A cylindrical pressure housing, 177.8 mm across and about 26 kg, lies across the floor of an underwater vehicle. Design the support that holds it; two per vehicle, 24 a year.

Take the housing's axis as datum. The floor's top is 40 mm below it, and the ground 112 mm below. The floor has an opening 200 mm wide under the housing, so the tube hangs down through it. M8 bolts pass the floor 122 mm either side of the axis.

The housing must not slide lengthwise or turn. For that its underside has a blind hole, 8.5 mm across and 4 deep, at the middle of each support. Hoisting in a swell doubles the weight: 255 N on each support. The tube's hard anodised skin must not be scratched, and the housing has to come out for service. All of this sits in sea water.

HDPE won't scratch the anodising or corrode, and a flat profile can be routed from 25 mm sheet without tooling, so the support is a slit collar with two feet in one piece.

The feet are 30 mm high and stand on the floor, 40 mm below the axis; the collar hangs through the opening between them. It reaches 105 mm below the axis, 7 mm clear of the ground.

The collar's outside is set 4 mm low. That makes it 16 mm thick underneath and 8 at the top. The thick part is where an M8 set screw is threaded through to stand in the housing's blind hole; plastic threads need that length.

The slit is 7 mm wide and faces up, where a spanner reaches. An M5 bolt through two ears closes it on the tube. Slackened, with the set screw backed out, the collar slides off the end.

The part in build123d (millimetres):

```python
"""Cradle. A slit collar on two feet; X points up, to the slit."""

import math
from build123d import *

PLATE = 20                                  # thickness of the vehicle's floor
FLOOR_Z = 52
FLOOR_TOP = FLOOR_Z + PLATE
TUBE_D = 177.8
POWER_AT = (170, 112)
CRADLE_SPAN = 122
CLAMP_W = 25
PITCH = {2: 0.4, 2.5: 0.45, 3: 0.5, 4: 0.7, 5: 0.8, 6: 1, 8: 1.25, 10: 1.5, 12: 1.75}
CLEAR = {2: 2.4, 2.5: 2.9, 3: 3.4, 4: 4.5, 5: 5.5, 6: 6.6, 8: 9, 10: 11}
UP = (0, 0, 1)
FORE = (1, 0, 0)
AFT = (-1, 0, 0)


def frame(at, z=UP, x=None):
    return Plane(origin=at, x_dir=x, z_dir=z).location


def plain(at, along, d, depth, **more):
    """A drilled hole; more: blind, ream, seat (a counterbore's diameter and depth), sink (a countersink's diameter)."""
    return dict(at=tuple(at), along=tuple(along), d=d, depth=depth, **more)


def clear(at, along, m, depth, **more):
    return plain(at, along, CLEAR[m], depth, **more)


def tapped(at, along, m, depth, blind=True, pitch=None):
    return plain(at, along, m, depth, blind=blind, pitch=pitch or PITCH[m])


def pilot(hole):
    """Diameter and full depth of the drill for a hole."""
    if "pitch" not in hole:
        return hole["d"], hole["depth"]
    return round(hole["d"] - hole["pitch"] + 0.001, 2 if hole["d"] <= 3 else 1), hole["depth"] + 2.5 * hole["pitch"] * hole["blind"]


def drill(holes):
    """Cuts holes into the part that is being built; a blind one ends in the drill's point."""
    tools = []
    for h in holes:
        (core, deep), r, lead = pilot(h), h["d"] / 2, 0.5
        mouth = [(r, -lead)]
        if "sink" in h:
            mouth = [(h["sink"] / 2, -lead), (h["sink"] / 2, 0), (r, h["sink"] / 2 - r)]
        if "seat" in h:
            mouth = [(h["seat"][0] / 2, -lead), (h["seat"][0] / 2, h["seat"][1]), (r, h["seat"][1])]
        end = [(core / 2, h["depth"]), (core / 2, deep)] if deep > h["depth"] else []
        points = [(0, -lead), *mouth, (r, h["depth"]), *end, (0, deep + 0.3 * core * h.get("blind", False))]
        tools.append(frame(h["at"], h["along"]) * Solid.revolve(Face(Wire.make_polygon([(a, 0, b) for a, b in points])), 360, Axis.Z))
    with Locations(Location()):
        add(tools, mode=Mode.SUBTRACT)


def shape(points, plane=Plane.XY):
    """A face through points (u, v) or (u, v, corner radius)."""
    with BuildSketch() as s:
        Polygon(*[p[:2] for p in points], align=None)
        for p in points:
            if len(p) > 2 and p[2]:
                fillet(s.vertices().sort_by_distance((p[0], p[1], 0))[0], p[2])
    return plane * s.sketch.faces()[0]


def box(x0, x1, y0, y1, r=0):
    return [(x0, y0, r), (x1, y0, r), (x1, y1, r), (x0, y1, r)]


def pinch_holes(d):
    """For the bolt across the slit of a collar: from its head's side and from its nut's."""
    return [clear((d / 2 + 16, 13 * s, CLAMP_W / 2), (0, -s, 0), 5, 9.5) for s in (1, -1)]


CRADLE_STAND, CRADLE_FOOT = POWER_AT[1] - FLOOR_TOP, 30
CRADLE_WALL, CRADLE_LOW = 12, 4             # the collar's outside is set low, so that it is thickest under the tube
CRADLE_TAP = tapped((-TUBE_D / 2 - CRADLE_WALL - CRADLE_LOW, 0, CLAMP_W / 2), FORE, 8, CRADLE_WALL + CRADLE_LOW + 1, False)
CRADLE_HOLES = pinch_holes(TUBE_D) + [CRADLE_TAP] + [clear((CRADLE_FOOT - CRADLE_STAND, y, CLAMP_W / 2), AFT, 8, CRADLE_FOOT) for y in (-CRADLE_SPAN, CRADLE_SPAN)]

outer, low = TUBE_D / 2 + CRADLE_WALL, CRADLE_LOW
with BuildPart() as p:
    with BuildSketch() as s:
        with Locations((-low, 0)):
            Circle(outer)
        add(shape(box(-CRADLE_STAND, CRADLE_FOOT - CRADLE_STAND, -CRADLE_SPAN - 14, CRADLE_SPAN + 14, 5)))
        add(shape(box(0, TUBE_D / 2 + 23, -13, 13, 3)))
        fillet([v for v in s.vertices() if abs(math.hypot(v.X + low, v.Y) - outer) < 0.01], 4)
        Circle(TUBE_D / 2, mode=Mode.SUBTRACT)
        add(shape(box(0, TUBE_D, -3.5, 3.5)), mode=Mode.SUBTRACT)
    extrude(amount=CLAMP_W)
    drill(CRADLE_HOLES)

result = p.part
```
